Close the underside of a combat robot's electronics bay against metal swarf, and stiffen its open nylon body against twist. Taking the middle of the wheel axle as datum, the bay reaches 104 mm to each side, 9 mm back at its ends, 3 mm back in the middle, and 46.5 mm forward. Its ends reach only 21.5 mm forward; from 71.3 mm across there, its flanks run in to 56.3 mm across at the front. Its rear edge steps between 83 and 90 mm across. M2 inserts sit at ±107.5 mm across and 15 forward; at ±79 and −9 across and 0.3 back; and at −36.5, 22 and 46 across and 50.2 forward. A lifter slot 24.6 mm wide, open from 25.6 mm forward, must stay clear. Between 0.5 and 56.5 mm across, a body lip reaches under the rear edge to 3 mm back, where a foam-packed battery pushes down. The body's underside is only 1.7 mm off the floor at 54.5 mm forward. The cover lies flush with it, in a rebate 1.5 mm deep with 0.2 mm of play all round. Four a year.

Leads run close above this sheet, so I want an insulator. Acetal also weighs about half as much as aluminium of the same thickness. It is laser cut from 1.5 mm sheet, which needs no tool.

The outline overlaps the bay on all sides and steps round the lifter slot with an opening 27.6 mm wide. There are no vents or access holes, because swarf would reach the motors through them.

Eight screws tie the sheet to the body and close the channel, so it resists twist as a box. Their holes are 2.2 mm, countersunk to 4.5 mm from the outer face. Proud heads would scrape, with 1.7 mm to the floor at the front.

Along the battery, the rear edge runs 4.6 mm behind the axle. It overlaps the lip by 1.6 mm, which holds it against the battery's push where there is no screw. Corners have a 1.5 mm radius.

CAD program (build123d, mm):

```python
"""Cover. Its outer face is z = 0. It has no openings, to keep swarf out of the motors."""

from build123d import *

SIDES = (-1, 1)
COVER_T = 1.5
COVER_HALF = [(82.5, 4.6), (89.5, 10.6), (112, 10.6), (112, -23.1), (72.2, -23.1), (53.2, -54.5), (13.8, -54.5), (13.8, -24)]
COVER_SCREWS = [*[(s * x, y) for s in SIDES for x, y in ((107.5, -15), (79, 0.3))], (-9, 0.3), *[(x, -50.2) for x in (-36.5, 22, 46)]]
COVER_HOLE_D, COVER_SINK_D = 2.2, 4.5
UPSIDE_DOWN = Rotation(180, 0, 0)


def both_halves(half):
    return [*half, *[(-x, y) for x, y in reversed(half)]]


def outline(points):
    """A face through the points, facing +z whichever way round they run."""
    area = sum(a[0] * b[1] - b[0] * a[1] for a, b in zip(points, [*points[1:], points[0]]))
    return Face(Wire.make_polygon(points if area > 0 else points[::-1]))


def cover_outline():
    face = outline(both_halves(COVER_HALF))
    return face.fillet_2d(1.5, face.vertices())


with BuildPart() as cover:
    extrude(cover_outline(), COVER_T, dir=(0, 0, 1))
    with Locations(*[Location(at) * UPSIDE_DOWN for at in COVER_SCREWS]):
        CounterSinkHole(COVER_HOLE_D / 2, COVER_SINK_D / 2, counter_sink_angle=90)

result = cover.part
```
